Fumes from burning plastic samples leave a furnace chamber at the rear and must come out at the top, by natural draught alone. The datum is the point where the rear port's level axis meets the back of a steel bulkhead.

- Chamber end: the rear wall lies 82 to 97 mm in front of the datum and has a 24 mm port. Start inside its thickness, without entering the chamber.
- Insulation and bulkhead: ports of 20.3 and 22 mm on the same axis.
- Fixing plate: 1.5 mm thick, flat on the bulkhead, with a 20.3 mm hole.
- Outlet: an upright spigot of 23 mm bore, 35 mm behind the datum. Its rim is 172.5 mm up. End level with it, leaving room for cooling air all round.
- Flow: 125 litres of room air an hour, heated to as much as 950 °C. The draught is about 2 Pa.
- Volume: 3,600 a year.

With only 2 Pa to drive the fumes, the path should be wide and smooth. One tube with a single bend does it, with no joint to leak inside the case.

The tube is 20 mm outside with a 1 mm wall. It fits the 20.3 mm ports and leaves 1.5 mm of air all round in the spigot. At 950 °C the flow grows to 125 × 1223 / 298 = 513 l/h. Through the 18 mm bore that is 0.56 m/s. Friction takes about 32 × 0.000047 × 0.285 × 0.56 / 0.018² = 0.7 Pa, which leaves most of the draught.

Stainless 310 resists scaling at this temperature better than 304 does.

The bend has a 33 mm radius on the centre line. The upright leg stands 35 mm behind the bulkhead and the fixing plate takes 1.5 mm, so 33.5 mm is the most that fits. A mandrel keeps the bore round.

The level leg ends 10 mm into the chamber's 15 mm wall, with 5 mm left to grow when hot.

The part in build123d (millimetres):

```python
"""Flue. Ends level with the stub, with cooling air rising round it; origin where its two legs' axes cross"""

from build123d import *

TOP = 570
SHEET = 1.5
CHAMBER_Z = 373
MUFFLE_Y = 45
MUFFLE_L = 300
MUFFLE_END = MUFFLE_Y + MUFFLE_L
FLUE_Y = 462
STUB_H = 16
FLUE_D = 20
FLUE_WALL = 1
FLUE_R = 33
FLUE_UP = 42
TUBE_IN = 10
FLUE_RUN, FLUE_RISE = FLUE_Y - MUFFLE_END + TUBE_IN, TOP + SHEET + STUB_H - CHAMBER_Z - FLUE_UP

with BuildPart() as flue:
    with BuildLine(Plane.YZ):
        FilletPolyline((-FLUE_RUN, 0), (0, 0), (0, FLUE_RISE), radius=FLUE_R)
    with BuildSketch(Plane.XZ.offset(FLUE_RUN)):
        Circle(FLUE_D / 2)
        Circle(FLUE_D / 2 - FLUE_WALL, mode=Mode.SUBTRACT)
    sweep()

result = flue.part
```
